A toy's pump slides a clear plastic barrel in and out of a two-piece housing. This part guides the barrel where it enters. Positions are from the housing's front face, rearward.

- Barrel: rigid PVC tube, 33 ± 0.2 mm outside, sliding 110 mm a stroke, without grease.
- Housing: a 36.5 mm opening through a front wall about 2 mm thick. Behind it is room for 38.5 mm diameter, up to a rib whose face lies 10.5 mm back and whose hole is 34.4 mm.
- The two halves close round the part from the sides.
- At the end of each stroke a sleeve strikes its front face with up to 120 N. The sleeve's bore is 33.3 mm, and its rounded end, which leans back 0.6° from top and bottom toward the sides, is flat only out to 34.4 mm diameter.
- Side load from the barrel: up to 140 N.
- The barrel must not run over the housing's seam.
- Needed: 200,000 a year.

Dry running against PVC decides the material: acetal, injection moulded along the axis as one closed ring, so the barrel never touches a seam.

The bore is 33.5 mm at the front and opens to 33.7 mm for draft. With the largest tube, 33.2 mm, 0.15 mm a side remains. The bush is 10.4 mm long, which leaves only 0.1 mm to the rib. The blow on its front face therefore goes straight into the rib. Under 140 N the mean bearing pressure is about 140/(33 × 10.4) = 0.4 MPa.

A 36.4 mm neck centres it in the opening. From 2.3 mm back it steps up to 38 mm, and this shoulder keeps the barrel from dragging it out. The mould parts at the shoulder and, inside, where the rounding of the bore's front edge ends, and the gate is on the shoulder. The bore's front edge is rounded by only 0.3 mm, which still leaves the sleeve contact strips just 0.15 mm wide, at top and bottom.

The model, in FreeCAD:

```python
"""Nose bush."""

import FreeCAD as App
import Part
from FreeCAD import Vector

BARREL_R = 16.5
RUNNING = 0.25
GUIDE_R = BARREL_R + RUNNING
BUSH_NECK, BUSH_R, BUSH_SHOULDER, BUSH_L = 18.2, 19, 2.3, 10.4


def circles(shape, radius):
    return [e for e in shape.Edges
            if isinstance(e.Curve, Part.Circle) and abs(e.Curve.Radius - radius) < 1e-5]


# the barrel's front bearing, seamless and dry, shut in between the body's nose and its rib
profile = Part.makePolygon([
    Vector(0, GUIDE_R, 0), Vector(BUSH_L, GUIDE_R + 0.1, 0),
    Vector(BUSH_L, BUSH_R - 0.1, 0), Vector(BUSH_SHOULDER, BUSH_R, 0),
    Vector(BUSH_SHOULDER, BUSH_NECK, 0), Vector(0, BUSH_NECK, 0),
    Vector(0, GUIDE_R, 0),
])
result = Part.Face(profile).revolve(Vector(0, 0, 0), Vector(1, 0, 0), 360)
result = result.makeFillet(0.3, circles(result, GUIDE_R))
result = result.makeFillet(0.8, circles(result, GUIDE_R + 0.1))

Part.show(result)
```
